Behind a case's folding handle goes a backing piece: the handle's rod turns against it, and it keeps steel off the plywood wall. Origin: the middle of the rod's axis, x across, y up; depths are from the wall.

The rod is 6 mm thick and its underside runs 1.3 mm off the wall. Its legs turn down at x = ±57; between them it is parted, with its ends at x = 6.5 and 20.5. A return spring, 8.4 mm across, surrounds the rod from x = -11.5 to 1.5. Its tail runs down at x = -11 to y = -15 and needs firm support. The steel cover in front reaches x = ±67 and y = ±20. It has 3.1 mm holes at (±54, 14), (0, 14), (±44, -14) and (0, -14), and 4.2 mm holes at (±27, 14) for the rivets that join the two of you before fitting. The wall has 8 mm holes for these rivets' tails. You may use 28 mm above and below the axis, and 75 mm to each side.

A 300 N pull on the handle levers each rod end inward with about 65 N. 10,000 a year.

With only 1.3 mm between wall and rod, this has to be thin sheet. DC01 of 1.2 mm leaves 0.1 mm for the rod to turn, and the wall behind supports it where the rod ends press. It is flat, so one stroke of a compound die blanks and pierces it; then it is chromed.

The outline is 134 x 40 mm with 12 mm corners, as wide and high as the cover. That puts steel under the loop's legs too.

The spring is thicker than the rod and would foul the plate, so there is a window of 16 x 8.6 mm around it, with about 1.5 mm to spare at each end. Below the window the plate is whole, and the spring's tail lies on it.

Six 3.1 mm holes and two of 4.2 mm match the cover. The two larger ones make handle and plate a unit that can be fitted in one go.

The part in OpenSCAD (millimetres):

```openscad
// Handle plate.

$fn = 96;

HOLE = 3.1;
BIG_HOLE = 4.2;
PLATE_W = 134;
PLATE_H = 40;
PLATE_R = 12;
PLATE_T = 1.2;
HANDLE_HOLES = [[-54, 14], [0, 14], [54, 14], [-44, -14], [0, -14], [44, -14]];
HANDLE_BIG_HOLES = [[-27, 14], [27, 14]];
SWELL_R = 4.3;
BEAD_X = -11;
RETURN_R = 3.7;
RETURN_PITCH = 1.1;
RETURN_BEND = 1.5;
TANG_Z = 0.45;
TANG_LEAD = asin((RETURN_BEND - TANG_Z) / (RETURN_R - RETURN_BEND));
RETURN_TURNS = 11 - TANG_LEAD / 360;

module rounded_rect(size, r) {
    offset(r = r)
        offset(delta = -r)
            square(size, center = true);
}

// room for the spring
module window() {
    translate([BEAD_X + RETURN_TURNS * RETURN_PITCH / 2, 0])
        rounded_rect([round(RETURN_TURNS * RETURN_PITCH) + 4, 2 * SWELL_R], 1);
}

module holes(d, places) {
    for (p = places)
        translate(p)
            circle(d = d);
}

module plate() {
    linear_extrude(PLATE_T)
        difference() {
            rounded_rect([PLATE_W, PLATE_H], PLATE_R);
            window();
            holes(HOLE, HANDLE_HOLES);
            holes(BIG_HOLE, HANDLE_BIG_HOLES);
        }
}

plate();
```
